- Turns the spindle of a tablet press's turret from a worm, at a ratio of 10.5.
- Datum: z = 0 is the plane of the worm's axis.
- Worm: hardened steel, module 4, four right-handed starts, lead angle 20°, pitch diameter 46.8 mm, 112.8 mm from the wheel's axis.
- Spindle: 68 mm, with a key 20 mm wide from z = -14 to 31. The key stands 2.6 mm proud.
- Clamped between a lock washer at z = -20 and an 80 mm spacer at z = 34.
- Housing: round room of 98 mm radius, floor at z = -51, oil bath.
- Load: 177 N m up to 68 rpm, falling to 126 N m at 95 rpm, all shift.
- 60 needed a year.

Four starts and a ratio of 10.5 make 42 teeth, on a pitch diameter of 178.8 mm. The tooth force is 177 N m / 0.0894 m = 1,980 N, with constant sliding. Tin bronze CuSn12 suits that against a hardened worm.

The rim is throated and the teeth wrap round the worm, so they touch along a line, not at a point. The blank is turned. The teeth are then milled on five axes with a small ball cutter. This is slow, but 60 wheels a year can be made without a special hob.

The rim is 32 mm wide and 191 mm across, which leaves 2.5 mm to the housing. Hubs of 100 mm diameter reach z = -20 and 34, where the wheel is clamped. They also lengthen the key's hold: 5,200 N on 25 mm of straight key, 2.6 mm high, is 80 MPa. That is the most heavily pressed spot of the bore.

The model, in FreeCAD:

```python
"""Worm wheel."""

import math
import FreeCAD as App
import Part
from FreeCAD import Vector

BOTH = (-1, 1)
AXIS = Vector(0, 0, 1)


def sin(angle):
    return math.sin(math.radians(angle))


def cos(angle):
    return math.cos(math.radians(angle))


def tan(angle):
    return math.tan(math.radians(angle))


WHEEL_SEAT_D = 68
STARTS, LEAD_ANGLE, BACKLASH = 4, 20, 0.4
MAIN_MODULE = 4
MAIN_TEETH = 42
WORM_Y = -MAIN_MODULE * (STARTS / sin(LEAD_ANGLE) + MAIN_TEETH / cos(LEAD_ANGLE)) / 2
WHEEL_D = 191
WHEEL_W = 32
WORM_R = MAIN_MODULE * STARTS / sin(LEAD_ANGLE) / 2
WHEEL_KEYWAY = (20, WHEEL_SEAT_D / 2 + 2.7)


def turn(profile):
    """Revolves (r, z) points about z."""
    points = [Vector(r, 0, z) for r, z in profile]
    return Part.Face(Part.makePolygon(points + points[:1])).revolve(Vector(), AXIS, 360)


def hub_keyway(width, roof, z0, z1):
    return Part.makeBox(roof, width, z1 - z0, Vector(0, -width / 2, z0))


def worm_wheel_gap():
    """The room that a thread of the main worm sweeps out of its wheel; in the middle plane it lies on +x."""
    centres, pitch, crest, rise = -WORM_Y, -WORM_Y - WORM_R, WORM_R + 1.2 * MAIN_MODULE, WORM_R * tan(LEAD_ANGLE)

    def flank(r, z, side):
        reach, angles = math.acos(min((centres - math.sqrt(crest ** 2 - z ** 2)) / r, 1)), []
        for a in [reach * k / 200 for k in range(-200, 201)]:
            across = centres - r * math.cos(a)
            half = (math.pi * MAIN_MODULE / 4 + BACKLASH / 2 - (math.hypot(across, z) - WORM_R) * tan(20)) / cos(LEAD_ANGLE)
            angles.append(a + (rise * math.atan2(z, across) + side * half - r * math.sin(a)) / pitch)
        angle = max(angles) if side > 0 else min(angles)
        return Vector(r * math.cos(angle), r * math.sin(angle), z)

    def spline(points):
        curve = Part.BSplineCurve()
        curve.interpolate(Points=points, Parameters=[float(k) for k in range(len(points))])
        return curve.toShape()

    def section(z):
        root = centres - math.sqrt(crest ** 2 - z ** 2)
        radii = [root + (WHEEL_D / 2 + 0.5 - root) * (k / 8) ** 1.5 for k in range(9)]
        left, right = ([flank(r, z, side) for r in radii] for side in BOTH)
        return Part.Wire([
            spline(left),
            Part.makeLine(left[-1], right[-1]),
            spline(right),
            Part.makeLine(right[0], left[0]),
        ])

    return Part.makeLoft([section((WHEEL_W + 1) * k / 8) for k in range(-4, 5)], True, False, False, 8)


def worm_wheel_blank():
    seat, rim, side = WHEEL_SEAT_D / 2, WHEEL_D / 2, WHEEL_W / 2
    blank = turn([
        (seat + 1, -20), (49, -20), (50, -19), (50, -side),
        (rim - 0.5, -side), (rim, -side + 0.5), (rim, side - 0.5), (rim - 0.5, side),
        (50, side), (50, 33), (49, 34), (seat + 1, 34),
        (seat, 33), (seat, -19),
    ])
    # the throat, turned by half a tooth so that its seam falls in a gap
    throat = Part.makeTorus(-WORM_Y, WORM_R - MAIN_MODULE)
    return blank.cut(throat.rotated(Vector(), AXIS, 180 / MAIN_TEETH))


gap = worm_wheel_gap()
gaps = [gap.rotated(Vector(), AXIS, (180 + 360 * k) / MAIN_TEETH) for k in range(MAIN_TEETH)]

result = worm_wheel_blank().cut(gaps).cut(hub_keyway(*WHEEL_KEYWAY, -20, 34))
Part.show(result)
```
